This outer arm of a small robot houses its drives and carries a 20 mm vertical quill 300 mm from the elbow axis. Heights are from the elbow reducer's seat. The reducer hangs below: 93 mm flange, 16 thick, eight M5 on 82. Its motor stands at +14: 50 mm pilot, four M5 on 70. At the quill, a 56 mm bearing with a 72 mm flange seats at +11, six M4 on 64, with a 32 mm sleeve down to −34; a second nut's plate lies at +52, in line with it. Belt motors stand on M5 posts from +7, at 71 mm (28 × 64) and 140 mm (44 × 84), and a board on M3 posts at 226 mm (46 × 72). A harness bracket stands on M5 posts from +14, at 32 mm (64 apart) and 96 mm (94 apart), and an M5 earth screw sits at +14, 42 mm behind the elbow axis. A cover closes it from +28. The inner arm passes at −18, but for a 16 mm buffer that rises to −12, 73 mm from the elbow axis; a lug under this part meets it 152° from straight, either way. The raised quill's 32 mm buffer stops against this part at −43. The tool carries 6 kg and may be pushed with 200 N. Fifty a year.

The drives stand upright and are fitted from above, so the part is an open tray with a cover. Sand-cast A356 forms tray, bosses and bearing housing in one piece, and milling then sets the seats. The cover's four lugs widen by 1.5° toward the floor, so that the sand inside can be drawn past them: narrowing by 4°, they would make an undercut of 2.3 mm. At 2°, two of them would run into the fillets of the board's bosses. The floor is 7 mm thick and the walls 5. Beside the elbow, 270 N of load and push at 234 mm bend it with 63 N m, about 17 MPa at the rim.

Both quill nuts must run in line. The lower one sits in a bore of the floor, and the upper one's plate lies on a horseshoe tower that grows from the same casting. Two 4 mm dowels fix the plate's place. The tower is open toward the motors to let the belts through.

Below the floor a ribbed cone surrounds the lower nut's sleeve. The underside round the elbow ends at −16, 2 mm above the inner arm.

The model, in CadQuery:

```python
"""Forearm. The elbow axis is x = y = 0, the quill lies toward +x, and the elbow reducer's seat, the brief's height 0, is z = 246."""

import math
import cadquery as cq

PITCH = {3: 0.5, 4: 0.7, 5: 0.8, 6: 1, 8: 1.25, 10: 1.5, 12: 1.75}
FOREARM = 300
STOP_LUG = (80, 52)
DRAFT = 2
STOCK = 2.5
ROOT = 2.5
J2_Z = 246
BOSS_Z, TRAY_Z, SEAM, TRAY_FLOOR, TRAY_WALL, CONE_Z, CONE = 230, 237, 274, 244, 5, 203, (25, 20.5)
CONE_RIB, NOSE_BOSS = (66, 7), (FOREARM + 40, 5, 6)  # ribs across the cone; place, radius and height of the boss in front of it
TRAY_PLAN = [(0, 66), (105, 72), (FOREARM, 52)]  # place along the forearm, half width
COVER_WALL = 3
BRACKET_POSTS = [(u, s * y) for u, y in ((32, 32), (96, 47)) for s in (-1, 1)]
J2_DECK = 260
PAD_Z = 253
SPLINE_Z = 257
TOWER_Z = 298
TOWER = (37.5, 47)
QUILL_D = 20
J3_U, J4_U = FOREARM - 160, FOREARM - 229  # motor places for belts of 450 and 600
SEAL_DEEP = 1.5
SEAL_WIDE = 2.7
REDUCERS = {"J2": (93, 16, 82, 8, 5, 72, 52, 46, 38, 6)}
SERVOS = {"J2": (60, 80, 70, 5, 50, 14, 30)}
NUT_RING = 56
NUT_FLANGE = 72
NUT_PCD = 64
BOARD_HOLES = (46, 72)
BOARD_U = 226
MIDDLE = [(0, 0)]


def ring(count, diameter, start=0, centre=(0, 0)):
    """Points on a bolt circle."""
    turns = [math.radians(start + 360 * k / count) for k in range(count)]
    return [(centre[0] + diameter / 2 * math.cos(t), centre[1] + diameter / 2 * math.sin(t)) for t in turns]


def corners(long, wide, centre=(0, 0)):
    return [(centre[0] + a * long / 2, centre[1] + b * wide / 2) for a, b in ((1, 1), (-1, 1), (-1, -1), (1, -1))]


def rounds(points, diameter, z0, z1, on="XY"):
    """Cylinders from z0 to z1 along the plane's normal."""
    return cq.Workplane(on).workplane(offset=min(z0, z1)).pushPoints(points).circle(diameter / 2).extrude(abs(z1 - z0))


def block(xs, ys, zs):
    """A box between limits."""
    return cq.Workplane("XY", origin=(xs[0], ys[0], zs[0])).box(xs[1] - xs[0], ys[1] - ys[0], zs[1] - zs[0], centered=False)


def outline(points):
    """A sketch within points (x, y), or (x, y, radius) where the corner is rounded."""
    sketch = cq.Sketch().polygon([p[:2] for p in points + points[:1]])
    for x, y, *radius in points:
        if radius:
            sketch = sketch.reset().vertices(cq.selectors.NearestToPointSelector((x, y, 0))).fillet(radius[0])
    return sketch.reset()


def turned(profile, centres=MIDDLE):
    """A profile of (radius, z) revolved about z, at each of the centres."""
    solid = cq.Workplane("XZ").placeSketch(outline(profile)).revolve(360, (0, 0, 0), (0, 1, 0)).val()
    return cq.Workplane("XY").pushPoints(centres).eachpoint(lambda place: solid.moved(place))


SINK_D = 15


def hull(plan, grow=0):
    """A symmetric outline over circles (x, r) on the x axis: a band that runs anticlockwise over them."""
    wheels = [(cq.Vector(x, 0), r + grow) for x, r in plan + plan[-2:0:-1]]
    pairs = list(zip(wheels, wheels[1:] + wheels[:1]))
    normals = [math.atan2((b - a).y, (b - a).x) - math.acos((r - s) / (b - a).Length) for (a, r), (b, s) in pairs]

    def on(centre, r, turn):
        return centre + cq.Vector(r * math.cos(turn), r * math.sin(turn))

    edges = []
    for k, ((a, r), (b, s)) in enumerate(pairs):
        sweep = (normals[k] - normals[k - 1]) % math.tau
        edges.append(cq.Edge.makeThreePointArc(*(on(a, r, normals[k - 1] + sweep * t) for t in (0, 0.5, 1))))
        edges.append(cq.Edge.makeLine(on(a, r, normals[k]), on(b, s, normals[k])))
    return cq.Sketch().face(cq.Wire.assembleEdges(edges))


def drafted(sketch, z0, z1, draft=DRAFT, edge=0):
    """A prism on a symmetric sketch that narrows from z0 toward z1, with its far edge rounded."""
    prism = cq.Workplane("XY").placeSketch(sketch).extrude(abs(z1 - z0), taper=draft)
    if edge:
        prism = prism.faces(">Z").edges().fillet(edge)
    if z1 < z0:
        prism = prism.rotate((0, 0, 0), (1, 0, 0), 180)
    return prism.translate((0, 0, z0))


def boss(centres, radius, z0, z1, draft=DRAFT):
    """Round bosses or pockets that narrow from z0 toward z1."""
    return turned([(0, z0), (radius, z0), (radius - abs(z1 - z0) * math.tan(math.radians(draft)), z1), (0, z1)], centres)


def rooted(centres, radius, floor, z1):
    """Cast bosses that stand on a floor with a fillet at their root."""
    top = radius - (z1 - floor) * math.tan(math.radians(DRAFT))
    return turned([(0, floor - 1), (radius + ROOT + 1, floor - 1), (radius + ROOT + 1, floor), (radius, floor, ROOT), (top, z1), (0, z1)], centres)


def seat(diameter, mouth, floor, centre=(0, 0), lead=0.5):
    """A bored seat with a lead-in at its mouth."""
    r, way = diameter / 2, math.copysign(1, floor - mouth)
    return turned([(0, mouth - 4 * way), (r + lead, mouth - 4 * way), (r + lead, mouth), (r, mouth + lead * way), (r, floor), (0, floor)], [centre])


def threads(points, size, mouth, depth, on="XY"):
    """Blind tapped holes, drilled three pitches deeper; the sign of depth gives their direction."""
    drilled = mouth + depth + math.copysign(3 * PITCH[size], depth)
    return rounds(points, size, mouth, mouth + depth, on).union(rounds(points, round(size - PITCH[size], 1), mouth, drilled, on))


QUILL = (FOREARM, 0)
COVER_SCREW_Z, LUG_TOP, LIP_IN, SKIRT_DRAFT = SEAM + 8, SEAM + 14, COVER_WALL + 0.3, 1.2  # the cover sits round a lip, and is screwed to four lugs
POSTS = {"J3": (44, 84), "J4": (28, 64)}
J3_POSTS, J4_POSTS, BOARD_POSTS = corners(*POSTS["J3"], (J3_U, 0)), corners(*POSTS["J4"], (J4_U, 0)), corners(*BOARD_HOLES, (BOARD_U, 0))
TOWER_SCREWS = [(-18, -42.4), *[(42.4 * math.cos(math.radians(t)), 42.4 * math.sin(math.radians(t))) for t in (-65, 0, 65)], (-18, 42.4)]
TOWER_DOWELS, TOWER_DOWEL_SEAT, POST_TAP = [(0, -42.4), (0, 42.4)], (3.98, 7), 9.5  # the dowels keep the screw nut in line with the spline nut
SLEEVE_D, SLEEVE_Z = 32, 212


def at_quill(points):
    return [(x + FOREARM, y) for x, y in points]


def on_skirt(u, side):
    """A plane on the cover's outside where a screw goes in, looking outward."""
    (a, r), (b, s) = next(pair for pair in zip(TRAY_PLAN, TRAY_PLAN[1:]) if u < pair[1][0])
    sine, lean = (r - s) / (b - a), math.radians(SKIRT_DRAFT)
    up, out = cq.Vector(0, 0, 1), cq.Vector(sine, side * math.sqrt(1 - sine ** 2), 0)
    point = cq.Vector(u, 0, COVER_SCREW_Z) + out * (r - sine * (u - a) - (COVER_SCREW_Z - SEAM) * math.tan(lean))
    return cq.Plane(origin=point, xDir=up.cross(out), normal=out * math.cos(lean) + up * math.sin(lean))


COVER_SEATS = [on_skirt(u, side) for u in (50, 200) for side in (-1, 1)]
COVER_LUGS = [seat_.toWorldCoords((0, 0, -9)).toTuple()[:2] for seat_ in COVER_SEATS]
TOWER_BACK, LUG_TAP, DECK_D, DECK_EARTH = 27, 8.5, 106, (-42, 0)


def horseshoe(radius, back):
    return outline([(FOREARM - back, -radius, 3), (FOREARM + radius, -radius, radius - 0.01), (FOREARM + radius, radius, radius - 0.01), (FOREARM - back, radius, 3)])


def forearm_casting():
    """The tray's outside with tower, lugs and stock, and the room within."""
    (inner, outer), rim, top = TOWER, SEAM + STOCK, TOWER_Z + STOCK
    cone = [(0, TRAY_Z + 1), (CONE[0] + 5, TRAY_Z + 1), (CONE[0] + 5, TRAY_Z), (CONE[0], TRAY_Z, 4), (CONE[1], CONE_Z, 2), (0, CONE_Z)]
    rib = (
        cq.Workplane("XY", origin=(*QUILL, CONE_Z + 3))
        .rect(2 * CONE[1] - 2, CONE_RIB[1] - 3)
        .workplane(offset=TRAY_Z - CONE_Z - 2)
        .rect(*CONE_RIB)
        .loft(ruled=True)
    )
    stop_lug = cq.Sketch().push([(STOP_LUG[0] / 2, 0)]).rect(STOP_LUG[0], STOP_LUG[1] + 0.2).reset().vertices().fillet(4).reset()
    body = (
        drafted(hull(TRAY_PLAN), rim, TRAY_Z, edge=4)
        .union(drafted(cq.Sketch().circle(TRAY_PLAN[0][1] - 2), TRAY_FLOOR, BOSS_Z, edge=2))
        .union(turned(cone, [QUILL]))
        .union(rib)
        .union(rib.rotate((*QUILL, 0), (*QUILL, 1), 90))
        .union(boss([(NOSE_BOSS[0], 0)], NOSE_BOSS[1], TRAY_Z + 1, TRAY_Z - NOSE_BOSS[2]))
        .union(drafted(stop_lug, TRAY_Z + 1, BOSS_Z))
        .cut(drafted(cq.Sketch().circle(REDUCERS["J2"][0] / 2 - STOCK), BOSS_Z, J2_Z - STOCK, edge=2))
        .union(drafted(horseshoe(outer + 0.5, TOWER_BACK), rim, top, 1.2))
        .union(boss(COVER_LUGS, 7.5, rim, LUG_TOP, 1.2))
    )
    posts = (
        rooted([QUILL], 40, TRAY_FLOOR, SPLINE_Z + STOCK)
        .cut(boss([QUILL], NUT_RING / 2 - STOCK, SPLINE_Z + STOCK, TRAY_Z))
        .union(rooted(MIDDLE, 52, TRAY_FLOOR, J2_DECK + STOCK))
        .union(rooted(J3_POSTS + J4_POSTS, 9, TRAY_FLOOR, PAD_Z + STOCK))
        .union(rooted(BOARD_POSTS, 6, TRAY_FLOOR, PAD_Z + STOCK))
        .union(rooted(BRACKET_POSTS[2:], 7, TRAY_FLOOR, J2_DECK + STOCK))
        .union(boss(COVER_LUGS, 7.5, rim, LUG_TOP, 1.2))
        .union(boss(COVER_LUGS, 7.5, rim, TRAY_FLOOR - 1, -1.5))  # wider toward the floor, so that the sand can be drawn
    )
    room = (
        drafted(hull(TRAY_PLAN, -TRAY_WALL), rim, TRAY_FLOOR, edge=3)
        .union(drafted(hull(TRAY_PLAN, -TRAY_WALL), rim, top))
        .cut(block((FOREARM - TOWER_BACK, 400), (-80, 80), (TRAY_Z, top)))
        .union(drafted(horseshoe(inner + 0.5, 60), top, SPLINE_Z + STOCK, 1.2, 1.5))
        .union(boss([QUILL], NUT_RING / 2 - STOCK, SPLINE_Z + STOCK, TRAY_FLOOR + 0.5))
        .union(boss([QUILL], SLEEVE_D / 2 - 1, TRAY_FLOOR + 1, SLEEVE_Z + 1))
        .cut(posts)
    )
    return body, room


def make_forearm():
    flange, _, pcd, count, size = REDUCERS["J2"][:5]
    _, _, motor_pcd, motor_screw, pilot, *_ = SERVOS["J2"]
    body, room = forearm_casting()
    lip = cq.Workplane("XY", origin=(0, 0, SEAM)).placeSketch(hull(TRAY_PLAN, -LIP_IN)).extrude(20)
    part = (
        body.cut(room)
        .cut(block((-80, 400), (-80, 80), (TOWER_Z, 320)))
        .cut(block((-80, 400), (-80, 80), (SEAM, LUG_TOP + 1)).cut(lip))
        .cut(rounds(MIDDLE, DECK_D, J2_DECK, J2_DECK + STOCK))
        .cut(rounds(J3_POSTS + J4_POSTS, 20, PAD_Z, PAD_Z + STOCK))
        .cut(rounds(BOARD_POSTS, 12, PAD_Z, PAD_Z + STOCK))
        .cut(rounds(BRACKET_POSTS[2:], SINK_D, J2_DECK, J2_DECK + STOCK))
        .cut(seat(flange + 0.02, BOSS_Z, J2_Z))
        .cut(rounds(MIDDLE, pilot + 2 * SEAL_WIDE, J2_DECK - SEAL_DEEP, J2_DECK))
        .cut(seat(pilot + 0.01, J2_DECK - SEAL_DEEP, J2_Z - 1, lead=0.3))
        .cut(rounds(ring(count, pcd, 180 / count), size, J2_Z, J2_DECK))
        .cut(rounds(ring(4, motor_pcd, 45), motor_screw, J2_Z, J2_DECK))
        .cut(threads([DECK_EARTH], 5, J2_DECK, -LUG_TAP))
        .cut(rounds([QUILL], NUT_FLANGE + 1, SPLINE_Z, SPLINE_Z + 2 * STOCK))
        .cut(seat(NUT_RING + 0.02, SPLINE_Z, TRAY_FLOOR - 2, QUILL))
        .cut(rounds([QUILL], SLEEVE_D + 3, SLEEVE_Z - 2, TRAY_FLOOR))
        .cut(rounds([QUILL], QUILL_D + 3, CONE_Z, SLEEVE_Z))
        .cut(threads(ring(6, NUT_PCD, 30, QUILL), 4, SPLINE_Z, -10))
        .cut(threads(at_quill(TOWER_SCREWS), 4, TOWER_Z, -10))
        .cut(rounds(at_quill(TOWER_DOWELS), TOWER_DOWEL_SEAT[0], TOWER_Z - TOWER_DOWEL_SEAT[1], TOWER_Z))
        .cut(threads(J3_POSTS + J4_POSTS, 5, PAD_Z, -10))
        .cut(threads(BRACKET_POSTS, 5, J2_DECK, -POST_TAP))
        .cut(threads(BOARD_POSTS, 3, PAD_Z, -7))
    )
    for seat_ in COVER_SEATS:
        part = part.cut(threads(MIDDLE, 4, -COVER_WALL, -LUG_TAP, seat_))
    return part


result = make_forearm()
```
